Dusty air enters a vacuum cleaner's dust box through this part, which joins a hose outside to a disposable bag inside. The box's wall is 5 mm thick, with a 54 mm hole and two M4 screws 72 mm apart, and a 2 mm foam gasket, squeezed to 1.4 mm, lies on its outer face; the hose's soft cuff has a 49.6 mm bore, and the bag's rubber eye fits a 50 mm tube from 12 to 16 mm inside the wall's outer face, where it is pushed on by hand and must stay on. The box runs up to 7 kPa below the room, and 1,000 are needed a year.

The part is a tube with a flange part-way along, and it has to go in from outside, so whatever holds the bag must still pass a 54 mm hole. That settles the bead at 52 mm across, 1 mm above the tube all round: enough for a rubber eye to snap over, with 1 mm to spare in the hole.

The bead's crest lies just behind the bag's collar, and the nose tapers to 48 mm, so the eye finds it by feel. Outside, a 27 mm stub tapers from 50 to 49.4 mm, and the cuff pushes on and tightens toward the flange. The flange is 3 mm thick, with an ear for each screw, and it presses the gasket.

It is moulded in ABS. The bore is about 45 mm and widens slightly toward the nose, so a core pin can leave it. The bead is an undercut on the outside, so the tool has jaws that part round it.

The part in FreeCAD (millimetres):

```python
"""Bag inlet. Passes the dust box's rear wall, high up. The bag's rubber eye is pushed over its bead.
z = 0 is the flange's gasket face, 1.4 outside the wall's outer face, and z points out toward the hose."""

import FreeCAD as App
import Part
from FreeCAD import Vector

SIDES = (1, -1)
CLEAR = {3: 3.4, 4: 4.5, 5: 5.5, 6: 6.6, 8: 9}  # ISO 273 medium
WALL = 3
HOSE_BORE = 50
SPIGOT_PITCH = 72

SPIGOT_SCREWS = [Vector(i * SPIGOT_PITCH / 2, 0, WALL) for i in SIDES]


def holes(places, d, depth=12):
    """Holes under screw seats."""
    return [Part.makeCylinder(d / 2, depth + 1, p - Vector(0, 0, depth)) for p in places]


def cone(d0, d1, z0, z1):
    return Part.makeCone(d0 / 2, d1 / 2, z1 - z0, Vector(0, 0, z0))


def spun(points):
    """Revolves corners (radius, z) about z."""
    corners = [Vector(r, 0, z) for r, z in points]
    profile = Part.Face(Part.makePolygon(corners + corners[:1]))
    return profile.revolve(Vector(0, 0, 0), Vector(0, 0, 1), 360)


def spigot_flange():
    x, r = SPIGOT_PITCH / 2, 8
    slot = Part.Wire([
        Part.LineSegment(Vector(-x, -r, 0), Vector(x, -r, 0)).toShape(),
        Part.Arc(Vector(x, -r, 0), Vector(x + r, 0, 0), Vector(x, r, 0)).toShape(),
        Part.LineSegment(Vector(x, r, 0), Vector(-x, r, 0)).toShape(),
        Part.Arc(Vector(-x, r, 0), Vector(-x - r, 0, 0), Vector(-x, -r, 0)).toShape(),
    ])
    ears = Part.Face(slot).extrude(Vector(0, 0, WALL))
    return Part.makeCylinder(HOSE_BORE / 2 + 5, WALL).fuse(ears).removeSplitter()


def make_spigot():
    part = spigot_flange().fuse(cone(HOSE_BORE, HOSE_BORE - 0.6, WALL, 30))
    part = part.cut(cone(HOSE_BORE - 5, HOSE_BORE - 5.8, 0, 30))
    for hole in holes(SPIGOT_SCREWS, CLEAR[4]):
        part = part.cut(hole)
    return part.removeSplitter()


INLET_NOSE, INLET_BEAD, COLLAR = 23.5, 19, (13.5, 17.5)  # from the flange: tip, crest of the bead, and the bag's collar

radius = HOSE_BORE / 2
inlet = spun([(0, 0), (radius, 0), (radius, -COLLAR[1]), (radius + 1, -INLET_BEAD), (radius - 1, -INLET_NOSE), (0, -INLET_NOSE)])
inlet = inlet.cut(cone(HOSE_BORE - 4.4, HOSE_BORE - 5, -INLET_NOSE, 0))

result = make_spigot().fuse(inlet).removeSplitter()
Part.show(result)
```
